Design the moving contact of a 12 A pole: a piece that floats in a sliding carrier and connects two fixed contacts when pressed on them.

From its centre, the fixed contacts lie 9.4 above and 9.4 below, each 3.2 across. Matching discs, 3.2 across and 0.6 thick, get welded on the front. The carrier's window is 3.8 wide and 2.4 in the direction of travel. The bridge, discs already on, is threaded through it endwise. A coil spring, 2.8 outside and 2.2 inside, presses on the middle of the back with 1.4 to 2.1 N and must not wander. The arc chamber ends 11.9 above and below the centre. The air is warm and carries arc gas. Four go into each contactor, 1.2 million a year.

Copper ETP, 1 mm thick, is blanked to 3.6 x 23 mm. That fits the 3.8 window with 0.1 mm at each side and leaves 0.4 mm to the chamber's ends. The section of 3.6 mm² carries 12 A at 3.3 A/mm².

The spring is centred by a peg, 1.8 mm across and 0.5 high, half-sheared from the sheet. It costs no extra piece and leaves 0.2 mm all round inside the coil. Half the sheet's thickness still joins the peg to the bridge.

Disc, sheet and peg together are 2.1 mm thick, so the finished bridge passes through the 2.4 mm window. Corners have 1 mm radii, which help it in. It is silver-plated after welding, against tarnish.

CAD program (CadQuery, mm):

```python
"""Bridge."""

import cadquery as cq

TIP_Z = 9.4
BLADE_W = 4.2
BRIDGE_L, BRIDGE_W, BRIDGE_T, BRIDGE_R = 2 * TIP_Z + BLADE_W, 3.6, 1, 1
PEG_D, PEG_H = 1.8, 0.5

bridge = (
    cq.Workplane("XY")
    .box(BRIDGE_W, BRIDGE_L, BRIDGE_T, centered=(True, True, False))
    .edges("|Z")
    .fillet(BRIDGE_R)
    # Half-sheared peg for the spring
    .faces(">Z")
    .workplane()
    .circle(PEG_D / 2)
    .extrude(PEG_H)
    .faces("<Z")
    .workplane()
    .circle(PEG_D / 2)
    .cutBlind(-PEG_H)
)

result = bridge
```
